The last piece between a robot and its wafer: it must grip a 200 mm wafer from below and let it go flat. Heights count from the forearm's top face.
- Wafer: 53 g, underside at height 3, carried at up to 0.4 m/s.
- Vacuum: -60 kPa, through a 2.5 mm hole in the middle.
- Forearm: a round tip 24 mm across, with M2.5 threads 6 mm either side of the middle. An O-ring with a mean radius of 9.6 mm lies in its face and needs a flat surface.
- Nothing but the sealing face may touch the wafer.
- Room: the pad passes through an opening of 46 mm radius.
- Solvent vapour; the face must resist wear.
- 300 a year.

Wafer and pad are both flat, so a hard, flat rim seals without rubber on the wafer. The pad is aluminium 6061-T6, milled with rim, cup and holes in one set-up, then hard anodised against wear.

It is a disc 30 mm across and 3 mm thick. The cup is 25 mm across and leaves a rim 2.5 mm wide. Its area of 491 mm² at 0.06 MPa holds with 29 N. With a friction of 0.2 that resists about 6 N sideways, against a wafer weight of 0.52 N.

The cup is only 0.5 mm deep, so it empties and fills quickly. The screws are countersunk into its floor and stay below the wafer. They lie inside the O-ring's circle, so air passing their threads stays within the vacuum. The underside is left plain for that ring.

CAD program (FreeCAD, mm):

```python
"""Vacuum pad. Its rim seals against the back of the wafer."""

import FreeCAD as App
import Part
from FreeCAD import Vector

PAD_D = 30
PAD_T = 3
PAD_CUP = (25, 0.5)
PAD_SCREW_X = 6
M25_SINK = 5.7

floor = PAD_T - PAD_CUP[1]

pad = Part.makeCylinder(PAD_D / 2, PAD_T)

# vacuum cup
pad = pad.cut(Part.makeCylinder(PAD_CUP[0] / 2, PAD_CUP[1], Vector(0, 0, floor)))

# screws, with 90 degree countersinks
screw_r = 2.9 / 2
sink_depth = M25_SINK / 2 - screw_r
for x in (-PAD_SCREW_X, PAD_SCREW_X):
    pad = pad.cut(Part.makeCylinder(screw_r, PAD_T, Vector(x, 0, 0)))
    pad = pad.cut(Part.makeCone(screw_r, M25_SINK / 2, sink_depth, Vector(x, 0, floor - sink_depth)))

# vacuum
pad = pad.cut(Part.makeCylinder(2.5 / 2, PAD_T))

result = pad.removeSplitter()
Part.show(result)
```
